This right-hand torsion spring, with a left-hand twin, closes the jaw of a pedal binding. It sits round a 5.2 mm sleeve, and from the sleeve's axis and the binding's middle it has room from 3.5 to 16.1 along the axis and, for its coil, 5.2 mm outward from it. One leg presses on the jaw's foot, 6.9 behind and 1.1 below the axis and 12.9 from the middle, and the foot swings down 18 degrees about the axis as the jaw opens; the other presses forward, close to the inner end, on a plate that covers 10.3 to 13.3 below the axis and can be moved 2.5 mm to set the tension. With the jaw shut it should give about 350 N mm at one end of that range and 725 at the other, in mud; 400,000 a year.

Moving the plate 2.5 mm, at a lever of 11.9 at the slack end and 10.3 at the tight one, winds the spring 13 degrees, so it needs 375 / 13 = 29 N mm a degree. That is stiff for so little room, and flat-sided wire uses the room best: 1.9 mm radially, where it counts by the cube, and 1.6 axially. With 4.6 turns on a mean diameter of 7.5, 206,000 x 0.91 / 108 gives 1,740 N mm a radian, or 30 a degree, a little less as the legs bend.

Fully wound it bears 43 x 29 / 0.96 = about 1,300 MPa, so it is coiled from oil-tempered chrome-silicon wire and stress relieved.

The coil is 5.6 inside and shrinks to about 5.5, still clear of the sleeve. A pitch of 1.85 leaves 0.25 between turns. The outer leg is straight; the inner one is cranked through 70 degrees to hang down to the plate. The shape is the fitted one, at a middling setting. Coiled so, it would not press there at all: it must be coiled with the outer leg 24 degrees further up. Of these, 7.5 take up the play of coil, sleeve and jaw, 4.5 are lost on the way to the slack end, and 12 are left there, for 12 x 29 = about 350 N mm.

CAD program (CadQuery, mm):

```python
"""Right spring, as fitted with the jaw shut.

Z runs outward along the sleeve's axis, X forward and Y up.
z = 0 is the middle of the inner leg's wire, 4.45 from the binding's middle.
"""

from math import acos, atan2, cos, degrees, hypot, radians, sin
import cadquery as cq

T = 1.9
JAW_LEAN = 22
JAW_BACK = 7.9
JAW_FOOT = -3.6
WIRE_W = 1.6
WIRE_T = 1.9
COIL_R = 3.75
COIL_PITCH = 1.85
COIL_TURNS = 4
JAW_LEG, CRANK_ANGLE, NUT_LEG = 6, 70, 4.8
LEG_SEAT = JAW_BACK - T - 0.03
COIL_START = 180 - JAW_LEAN + degrees(atan2(-JAW_FOOT, LEG_SEAT) - acos((COIL_R + WIRE_T / 2) / hypot(JAW_FOOT, LEG_SEAT)))
COIL_ANGLE = 360 * COIL_TURNS + COIL_START + CRANK_ANGLE
COIL_L = COIL_PITCH * COIL_ANGLE / 360

coil = cq.Wire.makeHelix(COIL_PITCH, COIL_L, COIL_R)
wound = (
    cq.Workplane("XZ")
    .center(COIL_R, 0)
    .rect(WIRE_T, WIRE_W)
    .sweep(cq.Workplane(obj=coil), isFrenet=True)
    .rotate((0, 0, 0), (0, 0, 1), -CRANK_ANGLE)
)

jaw_leg = (
    cq.Workplane("XZ")
    .center(COIL_R, COIL_L)
    .rect(WIRE_T, WIRE_W)
    .extrude(-JAW_LEG)
    .rotate((0, 0, 0), (0, 0, 1), COIL_START)
)

# the crank bends away from the coil, then runs straight
half, full = radians(CRANK_ANGLE / 2), radians(CRANK_ANGLE)
leg = (
    cq.Workplane("XY")
    .moveTo(COIL_R, 0)
    .threePointArc(
        (COIL_R * (2 - cos(half)), -COIL_R * sin(half)),
        (COIL_R * (2 - cos(full)), -COIL_R * sin(full)),
    )
    .polarLine(NUT_LEG, CRANK_ANGLE - 90)
)
nut_leg = (
    cq.Workplane("XZ")
    .center(COIL_R, 0)
    .rect(WIRE_T, WIRE_W)
    .sweep(leg)
    .rotate((0, 0, 0), (0, 0, 1), -CRANK_ANGLE)
)

result = wound.union(jaw_leg).union(nut_leg)
```
